Behind a router's cross beam a drag chain follows the saddle. Something must carry the first part of its lower run and hold its fixed end.

Datum: middle of the beam's length, on its flat back face, 59 mm below the beam's top.

- Chain: 106 wide and 74 high, running along the beam, centred 65 mm behind it.
- Fixed end: two M6 threads from below, at 500 mm to the right, 28 and 102 mm behind the beam. It stands 2 mm above the datum.
- Cables rise from a duct beneath and curve into the chain with a radius of about 100 mm. The bundle is some 90 mm across and passes the chain's floor level at about 310 mm to the right.
- The beam's wall is 10 mm steel and can be tapped M6. It is 2400 mm long, and only its back is free.
- The saddle's shelf travels along over the beam and reaches 35 mm behind it. Its underside is 92 mm above the datum.
- The gantry brakes at about 5 m/s². Wood dust.
- 40 a year.

The chain needs a floor and two side walls, and the loads are small, so I laser-cut 2 mm DC01 sheet and bend it to a channel. At 40 a year that needs no tooling.

The channel is 130 mm wide outside, which leaves 10 mm on each side of the chain. The walls are 88 mm high, above the chain's 74, so it cannot climb out when the gantry brakes. The one on the beam ends 4 mm under the saddle's shelf, so it must not be made higher. The length is 1850 mm.

One wall lies on the beam, with four M6 screws at 580 mm pitch. The other wall has 16 mm holes opposite them for the key.

Two holes in the floor take the chain's end screws from below. A port of 190 x 96 mm, centred at 310 mm, lets the cables through. It is long because they lean as they curve. Its edge takes a rubber trim.

The part in OpenSCAD (millimetres):

```openscad
// X chain tray.

$fn = 96;
eps = 0.1;

function row(count, pitch, middle = 0) =
    [for (k = [0 : count - 1]) middle + (k - (count - 1) / 2) * pitch];

function pair(half, middle = 0) = [middle - half, middle + half];

CLEAR_6 = 6.6;  // clearance hole
X_CHAIN_FIXED = 470;
CHAIN_HOLE = [30, 37];  // from a chain's end
TRAY = [130, 88];
TRAY_L = 1850;
TRAY_T = 2;
TRAY_HOLES = row(4, 580);
TRAY_SCREW_Z = 25;
TRAY_KEY = 16;
TRAY_PORT = [190, 96];
TRAY_PORT_X = 310;

// A rectangle with its two lower corners rounded.
module trough(wide, high, radius) {
    hull() {
        for (x = [radius, wide - radius])
            translate([x, radius]) circle(radius);
        translate([0, radius]) square([wide, high - radius]);
    }
}

// The section of sheet that is bent square at its two lower corners.
module folded(wide, high, thickness, radius) {
    difference() {
        trough(wide, high, radius + thickness);
        translate([thickness, thickness])
            trough(wide - 2 * thickness, high - thickness + eps, radius);
    }
}

// A cutter through the sheet, from its lower face up.
module hole(d) {
    translate([0, 0, -eps]) cylinder(d = d, h = TRAY_T + 2 * eps);
}

// The wall at y = 0 is screwed on; the key reaches its screws through the other.
module tray(chain_end) {
    wide = TRAY[0];
    high = TRAY[1];
    difference() {
        rotate([90, 0, 90])
            linear_extrude(height = TRAY_L, center = true)
                folded(wide, high, TRAY_T, TRAY_T);
        for (x = TRAY_HOLES) {
            translate([x, 0, TRAY_SCREW_Z]) rotate([-90, 0, 0]) hole(CLEAR_6);
            translate([x, wide, TRAY_SCREW_Z]) rotate([90, 0, 0]) hole(TRAY_KEY);
        }
        for (y = pair(CHAIN_HOLE[1], wide / 2))
            translate([chain_end + CHAIN_HOLE[0], y, 0]) hole(CLEAR_6);
    }
}

difference() {
    tray(X_CHAIN_FIXED);
    translate([TRAY_PORT_X - TRAY_PORT[0] / 2, (TRAY[0] - TRAY_PORT[1]) / 2, -eps])
        cube([TRAY_PORT[0], TRAY_PORT[1], TRAY_T + 2 * eps]);
}
```
